- **Purpose:** bring 40 A at 450 kHz and cooling water to a coil inside a vacuum chamber. A water leak there is the worst possible failure.
- **Datum:** the chamber wall's vacuum face.
- **Ends:** both fit sockets and clamps for 6.35 mm tube. Reach at least 95 mm into the vacuum and at most 120 mm into the air.
- **Holder:** a metal cap with a 6.47 mm neck, brazed on at 820 °C. The neck ends 65.7 mm into the air on one lead and 45.7 mm on the other. Leave 35 mm of clear tube beyond it.
- **Ceramic:** a 7.6 mm bore surrounds the tube below the cap without touching it.
- **Water:** 2 l/min, losing 0.05 bar at most per tube; tested at 35 bar.
- **Push from a hose:** 200 N along the axis.
- **Needed:** 1,000 a year, preferably one part for both leads.

An unbroken tube leaves no joint between water and vacuum along its length, so this is a plain piece of drawn stock, sawn, faced and deburred. Oxygen-free copper suits the vacuum furnace and the current, which keeps to the outer 0.1 mm.

The 0.8 mm wall gives a 4.75 mm bore, and 2 l/min loses 0.0325 × 216/4.75 × 0.0177 = 0.026 bar. A 1.2 mm wall would lose about 0.063 and miss the limit. The furnace leaves the copper soft, but 35 bar causes only 3.5 × 4.75/1.6 = 10.4 MPa, and the hose push 200/13.9 = 14 MPa.

At 216 mm long it reaches 108 mm each way. That leaves 42 mm clear beyond the farther cap and 62 beyond the nearer, so one length serves both leads. The ends are square, with 0.15 mm chamfers to enter the cap and the sockets.

The model, in build123d:

```python
"""Conductor tube. One unbroken length, so that no joint lies between water and vacuum.

The vacuum end is on z = 0 and the air end is up; the chamber wall's vacuum face is at z = 108.
"""

from build123d import *

TUBE_D = 6.35
TUBE_WALL = 0.8
TUBE_L = 216
TUBE_EDGE = 0.15

with BuildPart() as tube:
    with BuildSketch():
        Circle(TUBE_D / 2)
        Circle(TUBE_D / 2 - TUBE_WALL, mode=Mode.SUBTRACT)
    extrude(amount=TUBE_L)
    chamfer(tube.edges().filter_by(GeomType.CIRCLE), TUBE_EDGE)

result = tube.part
```
